A lid closes the wearer's side of an exoskeleton's right-hand battery pack, clamps its 13 cells, 0.9 kg in all, and must meet UL 94 V-0; the maker builds 100 packs of this hand a year for indoor use. In mm from the pack's bottom rear edge on the spine's side: the pack is 89 wide and 309 high, its outer corners rounded to 38 at the bottom and 8 at the top; the case's walls end 48 forward on the outside and 26.2 forward by the spine; a ledge 3 thick and 2.3 wide runs along the inside of the outer wall, which is 2.2 thick, flush with its end, from 41 to 299 up, and the lid can move 2.3 sideways to get under it; M3 inserts lie 31.5 forward, six of them from 37.2 up every 44.8; the 21.7 mm cells are centred 42 forward, from 26 up every 22.4, glued into the case on ribs 39 and 62 out. The spine passes 1 mm away, and the back plate lies 57 forward.

With the spine only 1 mm away, no screw head may stand out, so all six holes are countersunk in a flange on that side. The outer edge needs no screws: a hook 258 mm long goes under the case's ledge, and the screws draw it in.

The lid is sintered in flame-retardant PA12, rated V-0 at 2 mm, 2.5 mm thick on its face and 2.2 mm at its edges. A print this long shrinks unevenly. The middle two holes are therefore round and locate the lid, while the outer four are drawn out by 1.6 mm along the row.

Two inner ribs, opposite those of the case, close round the cells, so that these, which lie across the pack, can't shift square to their length when the pack is knocked; along it, the glue holds them. With round seats of 21.9 mm the lid might not close: a print true to 0.3% is 0.4 mm out at the top cell, 146 mm from the middle of the two round holes, and such seats leave only 0.1 mm each way. The lid's seats are therefore drawn out by 1.6 mm along the row too, to 23.5 mm, which leaves 0.9 mm each way. With a cell every 22.4 mm, ribs that started 3 mm in front of the cells' centres would end in knife edges between the seats, so the lid's ribs start 6 mm in front, where the webs are 2.5 mm thick; the case's ribs still keep the cells in their places. The front lies 56 mm forward, which clears the back plate by 1 mm, and its outer edges are bevelled.

CAD program (FreeCAD, mm):

```python
"""Battery lid right, in the product's frame: x forward, y to the wearer's left, z up. The brief's datum lies at (-190, -81, 1125)."""

import FreeCAD as App
import Part
from FreeCAD import Vector
from math import sqrt

SPINE_REAR = -188
PANEL_T = 2
BACK_FACE = SPINE_REAR - PANEL_T
SPINE_TOP = 1435
BATTERY_Z, BATTERY_TOP, BATTERY_Y, BATTERY_FRONT, LID_T = 1125, SPINE_TOP - 1, (81, 170), -134, 2.5  # the pack's top lies 1 mm under the spine's, clear of the latch that turns there
CELL_X = -148
CELL_Z = 1151
CELL_PITCH = 22.4
CELL_D = 21.7
CELLS = 13
CELL_RIBS = [(120, -178), (143, -169)]
CELL_RIB_T = 3.5
CASE_T, LID_SPLIT, LID_BEVEL = 2.2, BATTERY_FRONT - 8, 5
LID_FLANGE, LID_HOOK, LID_SLIDE, HOOK_Z = (-163.5, BATTERY_Y[0] + LID_T), 3, 2.3, (1166, 1424)
LID_SCREWS = [(CELL_X - 10.5, CELL_Z + (k + 0.5) * CELL_PITCH) for k in range(0, CELLS - 1, 2)]  # on the spine's side
LID_SLOT = 1.6  # play along the row in the lid's outer holes and its cells' seats, as long prints shrink unevenly; the middle two holes locate it
CLEAR = {2.5: 2.9, 3: 3.4, 4: 4.5, 5: 5.5, 6: 6.6, 8: 9}
Y = Vector(0, 1, 0)


def slot(x, y, z, width):
    """A slot's wire across y, drawn out along z by the lid's play."""
    r, h = width / 2, LID_SLOT / 2
    a, b = Vector(x + r, y, z + h), Vector(x - r, y, z + h)
    c, d = Vector(x - r, y, z - h), Vector(x + r, y, z - h)
    return Part.Wire([
        Part.Arc(a, Vector(x, y, z + h + r), b).toShape(),
        Part.LineSegment(b, c).toShape(),
        Part.Arc(c, Vector(x, y, z - h - r), d).toShape(),
        Part.LineSegment(d, a).toShape(),
    ])


def pad(points, z0, z1):
    """A prism on a polygon of points (x, y)."""
    corners = [Vector(x, y, z0) for x, y in points]
    return Part.Face(Part.makePolygon(corners + corners[:1])).extrude(Vector(0, 0, z1 - z0))


def countersunk(places, m, depth):
    """Cutters for countersunk holes from the face toward the spine."""
    cutters = []
    for x, z in places:
        mouth = Vector(x, BATTERY_Y[0], z)
        cutters.append(Part.makeCone(1.12 * m, CLEAR[m] / 2, (2.24 * m - CLEAR[m]) / 2, mouth, Y))
        cutters.append(Part.makeCylinder(CLEAR[m] / 2, depth, mouth, Y))
    return cutters


def countersunk_slots(places, m, depth):
    """Cutters for countersunk holes that are drawn out along z."""
    cutters = []
    for x, z in places:
        y = BATTERY_Y[0]
        mouth = slot(x, y, z, 2.24 * m)
        throat = slot(x, y + (2.24 * m - CLEAR[m]) / 2, z, CLEAR[m])
        cutters.append(Part.makeLoft([mouth, throat], True, True))
        cutters.append(Part.Face(slot(x, y, z, CLEAR[m])).extrude(Y * depth))
    return cutters


def battery_body(d=0, lid=0):
    """The outside of a pack, or the room within its walls; the rounding at its rear lies clear of the lid."""
    inner, outer, front = BATTERY_Y[0] + lid, BATTERY_Y[1] - d, BATTERY_FRONT - lid
    bottom, top = BATTERY_Z + d, BATTERY_TOP - d
    r0, r1 = 38 - d, 8 - d
    m = 1 - sqrt(0.5)

    def p(y, z):
        return Vector(BACK_FACE, y, z)

    profile = Part.Wire([
        Part.LineSegment(p(inner, bottom), p(outer - r0, bottom)).toShape(),
        Part.Arc(p(outer - r0, bottom), p(outer - r0 * m, bottom + r0 * m), p(outer, bottom + r0)).toShape(),
        Part.LineSegment(p(outer, bottom + r0), p(outer, top - r1)).toShape(),
        Part.Arc(p(outer, top - r1), p(outer - r1 * m, top - r1 * m), p(outer - r1, top)).toShape(),
        Part.LineSegment(p(outer - r1, top), p(inner, top)).toShape(),
        Part.LineSegment(p(inner, top), p(inner, bottom)).toShape(),
    ])
    body = Part.Face(profile).extrude(Vector(front - BACK_FACE, 0, 0))
    rim = [e for e in body.Edges if e.CenterOfMass.x > front - 0.01 and e.CenterOfMass.y > inner + 0.01]
    return body.makeChamfer(LID_BEVEL - d / 2, rim)


def lid_share():
    """What the lid takes of the shell: the whole face toward the wearer with its edges, and a flange along the spine."""
    return [(0, 0), (0, 200), (LID_SPLIT, 200), (LID_SPLIT, LID_FLANGE[1]), (LID_FLANGE[0], LID_FLANGE[1]), (LID_FLANGE[0], 0)]


def cell_seats():
    """The lid's seats, drawn out along the row; the case's are round and keep the cells in their places."""
    y0, y1 = CELL_RIBS[0][0], CELL_RIBS[1][0] + CELL_RIB_T
    return [Part.Face(slot(CELL_X, y0, CELL_Z + k * CELL_PITCH, CELL_D + 0.2)).extrude(Y * (y1 - y0)) for k in range(CELLS)]


def make_battery_lid_left():
    inside, wall, under = BATTERY_FRONT - LID_T, BATTERY_Y[1] - CASE_T, LID_SPLIT - LID_HOOK - 0.1
    stem = wall - LID_SLIDE - 0.3
    lid = battery_body().cut(battery_body(CASE_T, LID_T))
    lid = lid.common(pad(lid_share(), BATTERY_Z, BATTERY_TOP)).removeSplitter()
    hook = pad([(inside + 1, stem - 2), (LID_SPLIT + 2, wall + 1), (LID_SPLIT, wall + 1), (LID_SPLIT, stem), (under, stem), (under - 0.2, wall - 0.3), (under - LID_HOOK, wall - 0.3), (under - LID_HOOK, stem - 2)], *HOOK_Z)  # hook along the outer edge
    lid = lid.fuse(hook).removeSplitter()
    for y, _ in CELL_RIBS:  # ribs that close the cells' seats; they start where the webs between the seats are 2.5 thick
        x0, z0 = CELL_X + 6, CELL_Z - 13
        rib = Part.makeBox(inside + 1 - x0, CELL_RIB_T, BATTERY_TOP - 5 - z0, Vector(x0, y, z0))
        lid = lid.fuse(rib).removeSplitter()
    cutters = cell_seats()
    cutters += countersunk(LID_SCREWS[2:-2], 3, LID_T)
    cutters += countersunk_slots(LID_SCREWS[:2] + LID_SCREWS[-2:], 3, LID_T)
    for cutter in cutters:
        lid = lid.cut(cutter)
    return lid.removeSplitter()


result = make_battery_lid_left().mirror(Vector(0, 0, 0), Y)
Part.show(result)
```
